- Job: passes a child's tap on a toy's back to a small push switch.
- Heights are in mm above the top of the switch's plunger at rest.
- Switch: plunger 3.5 across, closes after 0.25 of travel at 1.6 N. Its height scatters by up to 0.2.
- Cover plate: outer face at 3.6, with a 3.5 hole on the plunger's axis. Under it a round pocket, 4.8 wide, has its ceiling at 2.5.
- Once the switch has closed, slaps and falls of up to 110 N must land on the plate and not on the switch.
- It must stay in when the toy is upside down, and it goes in from below.
- Indoors, touched by bare hands; 100,000 a year.

The switch must close before the hand reaches the plate, and then be spared. The button is therefore 4.15 mm high and stands 0.55 mm proud: 0.25 mm for the switch's travel, and 0.3 mm for a low switch and the rubber's own give.

A hard button would pass on any error in the switch's height. The button is injection moulded in a TPE that gives about 0.4 mm under 10 N. On a switch that is 0.2 mm too tall, the rubber has 0.5 mm left to give once the switch has closed. The switch then bears 0.5 / 0.4 x 10 = 12.5 N when the hand lies on the plate, and the plate takes the rest of a slap. TPE twice as stiff would put 25 N on it.

The rubber's give can't help a low switch; the height does. A button 3.85 mm high, in the stiffer TPE, would stand only 0.05 mm proud on a switch 0.2 mm low, and closing would take 0.25 mm of travel and 0.03 mm of give at 1.6 N: a flat hand would meet the plate 0.23 mm too soon, and the tap would be lost. At 4.15 mm the button stands 0.35 mm proud there, and the switch closes after 0.25 + 0.06 = 0.31 mm.

The stem is 3.2 mm across in the 3.5 mm hole. Below it a 4.3 mm foot is too wide for the hole and keeps the button in. The foot's shoulder stops 0.4 mm short of the pocket's ceiling, so a tall switch doesn't jam it there.

A 1.4 mm blind hole from below keeps the rubber under 1.5 mm thick and leaves 1.3 mm under the fingertip. The sides have 1° of draft, and the top edge is rounded by 0.3 mm.

The model, in CadQuery:

```python
"""Button."""

import cadquery as cq

WALL = 1.3
DRAFT = 1
PLATE_TOP = 60.2
PLATE_WALL = 1.1
BUTTON_D = 3.2
BUTTON_PLAY = 0.4
CROWN_BOARD_TOP = 51.6
TACT_H = 5
TACT_TRAVEL = 0.25
BUTTON_SPARE = 0.3  # for a switch that is 0.2 too low, and for the rubber's give as it closes
BUTTON_TOP = PLATE_TOP + TACT_TRAVEL + BUTTON_SPARE  # once the switch has closed the rubber gives until it is flush, so that the plate takes a slap or a fall


def post(d, z):
    """A boss or bore of diameter d at z[0], which narrows by its draft toward z[1]."""
    return cq.Workplane("XY", origin=(0, 0, z[0])).circle(d / 2).extrude(z[1] - z[0], taper=DRAFT)


def make_button():
    """Of rubber that gives 0.4 under 10 N, which takes up a switch that is too tall; the spare height takes up one that is too low.

    The top of the switch's plunger at rest, from which the brief counts, lies at z = 56.6.
    """
    foot, shoulder = CROWN_BOARD_TOP + TACT_H, PLATE_TOP - PLATE_WALL - BUTTON_PLAY
    return (
        post(BUTTON_D + 1.1, (foot, shoulder))
        .union(post(BUTTON_D, (shoulder, BUTTON_TOP)))
        .faces(">Z")
        .edges()
        .fillet(0.3)
        .cut(post(1.4, (foot, BUTTON_TOP - WALL)))
    )


result = make_button()
```
